A rubber track's front wheel turns on this fixed axle, held between the cheeks of a steel yoke. The cheeks are 10 mm thick and 82 mm apart inside, and can be drilled to suit.

From the middle outward, each side carries:

- a 30204 taper roller bearing, bore 20 mm, inner ring 14 mm wide; with the outer rings seated, the two inner rings are 27 mm apart
- a hardened sleeve, 20 × 25 × 12.5 mm, for the seal
- a 1 mm shim against the cheek

Bearing play is set with picked shims, nominally 0.5 mm, on the inner side of each inner ring. The rings must be clamped and must not creep.

Track tension loads the wheel with 10 kN, and with 20 kN when a stone passes through. It all runs in mud. Two a machine, 1,200 a year.

Everything on the axle should be clamped into one stack, so I turn a 25 mm collar in the middle and grind a 20 mm seat on either side. The collar is 26 mm long: the 27 mm between the rings, less two shims of 0.5.

The axle is 79.4 mm long, while collar, shims, rings and sleeves add up to 80. An M12 thread in each end takes a screw through the cheek. The ends stand 0.3 mm short, so the screws squeeze the stack and not the axle.

That clamping matters for strength. At 20 kN each bearing brings 10 kN, 20.5 mm inside the cheek. The 20 mm seat alone, with its 12 mm thread, would see about 300 MPa. Squeezed against the collar, the rings share the bending, so the screws need their full torque.

C45 bar turns and grinds well, and no seal runs on it. The threads are 28 mm deep.

In a plain corner beside the collar a grinding wheel leaves a radius, and the 0.5 mm shims would ride on it instead of lying flat. So each seat has a relief groove against the collar, 2 mm wide and 0.3 mm deep, with 0.3 mm radii. It also runs 0.3 mm into the collar's face, or a shim that drops into the groove would ride on the groove's own radius. At the groove's 19.4 mm the axle alone would see about 335 MPa, so the screws' full torque matters all the more. Normalised C45 of this size may yield from 305 MPa, so I buy the bar quenched and tempered, which holds at least 430.

The model, in build123d:

```python
"""Idler axle, of C45 bought quenched and tempered."""

import math
from build123d import *

BEARING_BORE = 20
BEARING_W = 14
TAPER_W = 15.25
END_SHIM = 0.5
AXLE_THREAD = 28
RELIEF_W = 2  # the groove beside the collar, where the grinding wheel runs out
RELIEF_T = 0.3  # its depth into the seat and into the collar's face, and its radii
SLEEVE_D = 25
SLEEVE_L = 12.5
AXLE_SHORT = 0.3
SHIM = 1  # room between each sleeve and its cheek; a shim of 0.5 to 1.5 is picked to fill it
YOKE_W = 102
YOKE_T = 10
IDLER_SHOULDER = YOKE_W / 2 - YOKE_T - SHIM - SLEEVE_L - TAPER_W
IDLER_COLLAR = IDLER_SHOULDER + TAPER_W - BEARING_W - END_SHIM


def polar(centre, radius, angle):
    return centre[0] + radius * math.cos(math.radians(angle)), centre[1] + radius * math.sin(math.radians(angle))


def heading(a, b):
    return math.degrees(math.atan2(b[1] - a[1], b[0] - a[0]))


def beside(start, angle, along, off=0):
    """The place so far along a slanted line, and so far to its left."""
    return polar(polar(start, along, angle), off, angle + 90)


def contour(*circles):
    """A face whose edge runs anticlockwise round circles (x, y, r) like a belt: r < 0 is a hollow, no r a corner."""
    circles = [(*c, 0)[:3] for c in circles]
    ways = [heading(a, b) - math.degrees(math.acos((a[2] - b[2]) / math.dist(a[:2], b[:2]))) for a, b in zip(circles, circles[1:] + circles[:1])]
    edges = []
    for k, c in enumerate(circles):
        before, after, following = ways[k - 1], ways[k], circles[(k + 1) % len(circles)]
        if c[2]:
            turn = (after - before) % 360 - 360 * (c[2] < 0)
            edges.append(Edge.make_three_point_arc(*(polar(c, c[2], a) for a in (before, before + turn / 2, after))))
        edges.append(Edge.make_line(polar(c, c[2], after), polar(following, following[2], after)))
    return Face(Wire(edges))


def rounded(*corners, r=0):
    """A polygon (x, y) or (x, y, radius) with rounded corners."""
    if sum(a[0] * b[1] - a[1] * b[0] for a, b in zip(corners, corners[1:] + corners[:1])) < 0:
        corners = corners[::-1]
    circles = []
    for a, b, c in zip(corners[-1:] + corners, corners, corners[1:] + corners[:1]):
        turn = (heading(b, c) - heading(a, b) + 180) % 360 - 180
        radius = math.copysign((*b, r)[2], turn)
        circles.append((*beside(b, heading(a, b), -radius * math.tan(math.radians(turn / 2)), radius), radius))
    return contour(*circles)


def lathe(*half_section):
    """Revolves corners (radius, z) about z."""
    revolve(Plane.XZ * rounded(*half_section), Axis.Z)


room = YOKE_W - 2 * (YOKE_T + SHIM)
shoulder = IDLER_COLLAR

length = room - 2 * AXLE_SHORT
seat, floor = BEARING_BORE / 2, BEARING_BORE / 2 - RELIEF_T
relief = [(seat + 2 * RELIEF_T, shoulder), (seat + RELIEF_T, shoulder - RELIEF_T), (floor, shoulder - RELIEF_T, RELIEF_T),
          (floor, shoulder + RELIEF_W - RELIEF_T, RELIEF_T), (seat, shoulder + RELIEF_W)]
end = [(SLEEVE_D / 2, shoulder), *relief, (BEARING_BORE / 2, length / 2 - 1), (BEARING_BORE / 2 - 1, length / 2), (6, length / 2), (6, length / 2 - AXLE_THREAD), (0, length / 2 - AXLE_THREAD)]
with BuildPart() as part:
    lathe(*[(c[0], -c[1], *c[2:]) for c in end[::-1]], *end)

result = part.part
```
